Wet drilling chips fall through a machine table and must slide inward into a pull-out tray. This part guides them along one side; there are two per machine, 48 a year.

Datum: the lower inner edge of the table's side tube.

- Hangs from the tube's flat underside. A 7 mm vent there, 115 outboard, must stay open.
- The tray's outer wall has its inner face 300 inboard and its rim 265 below. Chips must land inside it, and the tray must slide out lengthwise without touching.
- The tray is 2,000 long; cover all of it.
- Air and oil units begin 12 outboard, below the tube, and must be kept dry.
- Wet swarf starts to slide at about 35 degrees.
- A rake may push the free edge with 200 N, spread over 200 mm.
- It goes through stress relief at 600 °C with the frame.

One bend does the job: a flange to weld on and a slope below it. S235 plate, laser-cut and bent, is enough.

The slope falls at 38 degrees, 3 more than the chips need. It starts 15 outboard of the tube's inner edge and ends 313 inboard, so its toe hangs 13 inside the tray wall. The underside of the toe passes about 5 above the rim, and the tray slides out freely.

The sloping face is 416 long and held only at the top. The rake gives 1 N per mm of width, so the root sees 416 N mm per mm. With 4.76 plate that is 416 / (4.76² / 6) = 110 MPa. By the same sum a 3 mm sheet would reach 277, past the 235 at which S235 yields.

The 60 flange ends 75 outboard, well short of the vent. Length is 2,000, matching the tray.

The model, in CadQuery:

```python
"""Chip slope.

The origin is the corner of the bend at mid-length, on the tube's underside and 15 outboard of its inner edge; x runs outboard and z up.
SLOPE_IN and SLOPE_OUT are the toe's and the bend's distances from the machine's middle.
"""

import math
import cadquery as cq

PLATE = 4.76  # thickness
SLOPE_IN, SLOPE_OUT, SLOPE_ANGLE, SLOPE_FLANGE, SLOPE_L = 512, 840, 38, 60, 2000  # wet swarf slides from 35 degrees

angle = math.radians(SLOPE_ANGLE)
toe = (SLOPE_IN - SLOPE_OUT, (SLOPE_IN - SLOPE_OUT) * math.tan(angle))
inner = (PLATE * math.tan(angle / 2), -PLATE)  # the bend's corner on the underside

slope = (
    cq.Workplane("XZ")
    .polyline([
        (SLOPE_FLANGE, 0),
        (0, 0),
        toe,
        (toe[0] + PLATE * math.sin(angle), toe[1] - PLATE * math.cos(angle)),
        inner,
        (SLOPE_FLANGE, -PLATE),
    ])
    .close()
    .extrude(SLOPE_L / 2, both=True)
    # the inside radius is one thickness
    .edges(cq.selectors.NearestToPointSelector((0, 0, 0)))
    .fillet(2 * PLATE)
    .edges(cq.selectors.NearestToPointSelector((inner[0], 0, inner[1])))
    .fillet(PLATE)
)

result = slope
```
